Behind a tall crate stack the gripper needs an upright that the crates lean on. Make it light, because it hangs on a hand-guided tool.

Measure from the middle of the lower bracket. A second bracket sits 360 mm higher. Each is 25 mm wide and 70 mm high, and takes two M8 cap screws, 22 mm above and below its middle, put in from the crate side. From the brackets' front faces to the plane of the crates is 40 mm. No screw head may touch a crate.

The tallest stack ends 857 mm up, and an arm crosses at 995 mm. A collar slides past with 48 mm clear between its plates. A bought rubber tip, 69 mm long with its plug, goes on the lower end. The crates may push with 100 N at any height. Twenty a year; neutral cleaner.

A square aluminium tube of 40 x 40 x 2 fills the 40 mm between brackets and crates, and leaves 4 mm on each side for the collar. It is bought as stock, sawn to 1,030 mm and drilled.

It runs from 75 mm below the datum to 955 mm above. That covers the tallest stack and stays 40 mm under the arm. The open lower end takes the rubber tip's plug.

The cap screws sit inside the tube. The front wall has 15 mm holes that let the heads through, and the rear wall has 9 mm holes that hold them. Nothing stands out toward the crates.

The worst push is at the top of the tallest stack, 475 mm above the highest screw: 48 N m. At that screw's holes the tube bears about 20 MPa, and it bends by about 1 mm. A thicker wall would only add mass to the tool.

The part in CadQuery (millimetres):

```python
"""Stack rest. Its lower end lies on z = 0, the middle of the lower bracket is at z = 75, and the crates are on the +y side."""

import cadquery as cq

PAD_PITCH = 44
REST, REST_WALL, REST_R, REST_L, REST_Z = 40, 2, 4, 1030, 1045
REST_PADS = (1120, 1480)
CLEARANCE = {3: 3.4, 4: 4.5, 5: 5.5, 6: 6.6, 8: 9, 10: 11, 12: 13.5, 16: 17.5}
CAP_HEAD = {4: 7, 5: 8.5, 6: 10, 8: 13, 10: 16, 12: 18}


def rounded_bar(w, h, r, length):
    return cq.Workplane("XY").rect(w, h).extrude(length).edges("|Z").fillet(r)


def box_section(w, h, wall, r, length):
    bore = rounded_bar(w - 2 * wall, h - 2 * wall, r - wall, length)
    return rounded_bar(w, h, r, length).cut(bore)


PAD_SCREWS = [(0, -PAD_PITCH / 2), (0, PAD_PITCH / 2)]

screws = [(x, z + up - REST_Z) for z in REST_PADS for x, up in PAD_SCREWS]

screw_holes = (
    cq.Workplane("XZ", origin=(0, -REST / 2, 0))
    .pushPoints(screws)
    .circle(CLEARANCE[8] / 2)
    .extrude(-REST_WALL)
)
head_holes = (
    cq.Workplane("XZ", origin=(0, REST / 2, 0))
    .pushPoints(screws)
    .circle((CAP_HEAD[8] + 2) / 2)
    .extrude(REST_WALL)
)

rest = box_section(REST, REST, REST_WALL, REST_R, REST_L).cut(screw_holes).cut(head_holes)

result = rest
```
